- Upper half of a drone tracker's case. It locates the circuit board and presents the charging contacts.
- Datum: the middle of the case's underside, z up.
- Base: 37 x 56, corners 2.8, joint at z 6, with a tongue 0.7 high set in 0.65 from the outside.
- Board: 33.6 x 50, centred on the datum, top face z 9.2, 0.8 thick, with 1.9 holes at x 13, y 15 and x −13, y −19. Its parts need 1.5 mm of height, but only 1.2 mm in the middle, 10 x 15 mm round y −1.5.
- Contact strip: 2.6 x 10.6 with round ends, at x −14.4, y 19.2, its top at z 12.9. It is soldered to the board and must be sealed here.
- Sleeve: covers the sides up to z 10.4; its rim hides marks.
- A magnet held on top works a switch on the board, and the antenna is inside.
- The top shows, and carries a sunk relief.
- Yearly need: 500,000.

The antenna needs a lid without metal, and the magnet switch only one that isn't magnetic, so the lid is plastic. It is injection moulded in PC-ABS with 1.2 mm walls, but for the posts' thinner ribs, and drawn straight up and down. The gate is at the rim, under the sleeve.

Most of the top lies at z 12.1, which leaves 1.7 mm over the board. The contact strip ends higher, at 12.9. Only the corner round it is raised to that level, 8.2 x 17.5 mm with its bevels, so the strip ends flush. Under a ceiling that didn't follow, the corner would be 2 mm thick, and nearly 3 mm along the lid's rear edge, and would sink where it shows. So the ceiling there rises by 0.8 mm to z 11.7 and follows the corner's rear edge as well, which leaves 1.2 mm of wall. The strip's slot has 0.06 mm all round for sealant.

Two posts press on the board's top, and their 1.5 mm tips enter its holes with 0.2 mm of play all round. They only keep the board from turning; the strip in its slot, with 0.06 mm, places it. The strip also meets its slot 0.2 mm before the tips meet their holes, so the slot's lower edge has a 0.3 mm bevel as a lead-in; by then it has brought the strip within 0.16 mm of its place. Solid posts, 2.2 mm thick on a 1.2 mm wall, would leave sink marks on the top, so the posts are crosses of ribs, 0.7 mm thick at the ceiling, 3 mm across above the board and 1.5 mm across in its holes. The tips are crosses too, as the mould's steel between the ribs would lock behind round ones. A step inside the rim takes the base's tongue with 0.12 mm of room for adhesive.

The relief is three fields, 0.4 mm deep with sloping sides. Behind it the ceiling comes down by the same 0.4 mm, so the wall keeps its thickness and 1.3 mm is left over the board.

The part in build123d (millimetres):

```python
"""Tracker lid."""

from build123d import *

DRAFT = 1
PIN_D, PIN_RIB_T = 3, 0.6  # the board's posts are crosses of ribs, this thick at their tips and 0.7 at the ceiling
CLEAR_D = 1.6
THIN_BOARD = 0.8
GLUE_PLAY = 0.12  # on the diameter of a bonded seat
TRACKER_W, TRACKER_L, TRACKER_H, TRACKER_R = 37, 56, 12.9, 2.8
TRACKER_WALL, TRACKER_SEAM, TRACKER_FACE, TRACKER_ROUND = 1.2, 6, 12.1, 4.5
TRACKER_INSIDE_R = TRACKER_WALL / 2  # where the walls meet floor and ceiling
PLATEAU_W, PLATEAU_L = 8.7, 18
CONTACT_X = -14.4
CONTACT_Y = 19.2
CONTACT_W, CONTACT_L = 2.6, 10.6  # the strip is sealed into the lid, flush with its raised corner
CONTACT_LEAD = 0.3  # bevel on the slot's lower edge, which leads the strip in
RELIEF_W, RELIEF_L, RELIEF_Y, RELIEF_DEPTH, RELIEF_WEB, RELIEF_SPLIT, RELIEF_BOWS = 6.2, 11, -1.5, 0.4, 0.9, -3.2, (11, 7)  # on the fields' floor
RELIEF_SLOPE = 35
TRACKER_PINS = [(13, 15), (-13, -19)]
TRACKER_CELL = (34, 40, 6.2)
PAD_T = 1
TRACKER_BOARD_Z = TRACKER_WALL + TRACKER_CELL[2] + PAD_T


def level(z):
    return Plane.XY.offset(z)


def pads(width, length, radius, places, z0, z1, taper=DRAFT):
    """Rounded blocks, or round posts if length is None, that narrow from z0 toward z1."""
    with BuildPart() as part:
        with BuildSketch(level(z0)):
            with Locations(*places):
                Circle(width / 2) if length is None else RectangleRounded(width, length, radius) if radius else Rectangle(width, length)
        extrude(amount=z1 - z0, taper=taper)
    return part.part


def posts(diameter, places, z0, z1, taper=DRAFT):
    return pads(diameter, None, 0, places, z0, z1, taper)


def corner(face, vertex):
    """Whether the face's edges meet at an angle there."""
    ways = [e % (0 if (e @ 0 - Vector(vertex)).length < 1e-4 else 1) for e in face.edges() if min((e @ t - Vector(vertex)).length for t in (0, 1)) < 1e-4]
    return len(ways) == 2 and ways[0].cross(ways[1]).length > 0.1


def tracker_half(wall, z):
    return pads(TRACKER_W - 2 * wall, TRACKER_L - 2 * wall, TRACKER_R - wall, [(0, 0)], TRACKER_SEAM, z)


def tracker_tongue(play):
    """The base's lip, which is bonded into the lid all round."""
    inset = TRACKER_WALL / 2 + 0.05 - play
    return pads(TRACKER_W - 2 * inset, TRACKER_L - 2 * inset, TRACKER_R - inset, [(0, 0)], TRACKER_SEAM, TRACKER_SEAM + 0.7 + play, 3)


def tracker_top(wall):
    """The lid's body: its rear edge is well rounded, the others are bevelled; with a wall, the room inside."""
    with BuildPart() as top:
        add(tracker_half(wall, TRACKER_FACE - wall))
        rim = top.faces().sort_by(Axis.Z)[-1].edges()
        if wall:
            fillet(rim, TRACKER_INSIDE_R)
        else:
            chamfer(rim, 0.55)
        with BuildSketch(Plane.YZ):
            with Locations((TRACKER_L / 2 - TRACKER_ROUND + 0.1, TRACKER_FACE - TRACKER_ROUND + 0.1)):
                Rectangle(10, 10, align=Align.MIN)
                Circle(TRACKER_ROUND - wall, mode=Mode.SUBTRACT)
        extrude(amount=TRACKER_W, both=True, mode=Mode.SUBTRACT)
    return top.part


def tracker_plateau(wall):
    """The raised corner, which runs out to the lid's side and rear edges; with a wall, the room inside."""
    with BuildPart() as plateau:
        add(pads(2 * (PLATEAU_W - wall), 2 * (PLATEAU_L - wall), 2.6 - wall, [(-TRACKER_W / 2, TRACKER_L / 2)], TRACKER_SEAM + 1, TRACKER_H - wall, 3))
        add(tracker_half(wall + 0.05, TRACKER_H + 1), mode=Mode.INTERSECT)
        chamfer(plateau.faces().sort_by(Axis.Z)[-1].edges(), 0.45)
    return plateau.part


board_top, ceiling = TRACKER_BOARD_Z + THIN_BOARD, TRACKER_FACE - TRACKER_WALL
with BuildPart() as pins:  # the board's posts and their tips, less the mould's steel between the ribs
    add(posts(PIN_D, TRACKER_PINS, board_top, TRACKER_H, -DRAFT))
    add(posts(CLEAR_D - 0.1, TRACKER_PINS, board_top, TRACKER_BOARD_Z - 0.2, 5))
    aside = (PIN_D + PIN_RIB_T) / 2
    gaps = [(x + s * aside, y + t * aside) for x, y in TRACKER_PINS for s in (1, -1) for t in (1, -1)]
    add(pads(PIN_D, PIN_D, 0, gaps, TRACKER_BOARD_Z - 0.3, TRACKER_H + 1, DRAFT), mode=Mode.SUBTRACT)
with BuildPart() as room:  # with the board's posts, and a pad behind the relief
    add(tracker_top(TRACKER_WALL))
    add(tracker_plateau(TRACKER_WALL))
    add(pins.part, mode=Mode.SUBTRACT)
    add(pads(RELIEF_W + 2.4, RELIEF_L + 2.4, 2, [(0, RELIEF_Y)], ceiling - RELIEF_DEPTH, ceiling + 0.3, -30), mode=Mode.SUBTRACT)
with BuildPart() as relief:  # two upright fields over a low one, with bowed ends and bevelled sides; the lid's skin runs on between them
    with BuildSketch(level(TRACKER_FACE - RELIEF_DEPTH)) as fields:
        with Locations((0, RELIEF_Y)):
            Rectangle(RELIEF_W, RELIEF_L + 1)
        for s, bow in zip((1, -1), RELIEF_BOWS):
            with Locations((0, RELIEF_Y + s * (RELIEF_L / 2 - bow))):
                Circle(bow, mode=Mode.INTERSECT)
        with Locations((0, RELIEF_Y + RELIEF_SPLIT)):
            Rectangle(RELIEF_W + 1, RELIEF_WEB, mode=Mode.SUBTRACT)
            Rectangle(RELIEF_WEB, RELIEF_L, align=(Align.CENTER, Align.MIN), mode=Mode.SUBTRACT)
        fillet([v for field in fields.faces() for v in field.vertices() if corner(field, v)], 0.35)
    extrude(amount=RELIEF_DEPTH + 0.1, taper=-RELIEF_SLOPE)
with BuildPart() as lid:
    add(tracker_top(0))
    add(relief.part, mode=Mode.SUBTRACT)
    add(tracker_plateau(0))
    add(room.part, mode=Mode.SUBTRACT)
    add(pads(CONTACT_W + GLUE_PLAY, CONTACT_L + GLUE_PLAY, CONTACT_W / 2, [(CONTACT_X, CONTACT_Y)], ceiling - 1, TRACKER_H + 1, 0), mode=Mode.SUBTRACT)
    lead, edge = CONTACT_LEAD + 0.1, TRACKER_H - TRACKER_WALL  # the bevel begins 0.1 under the slot's lower edge
    add(pads(CONTACT_W + GLUE_PLAY + 2 * lead, CONTACT_L + GLUE_PLAY + 2 * lead, CONTACT_W / 2 + lead, [(CONTACT_X, CONTACT_Y)], edge - 0.1, edge + lead, 45), mode=Mode.SUBTRACT)
    add(tracker_tongue(0.12), mode=Mode.SUBTRACT)

result = lid.part
```
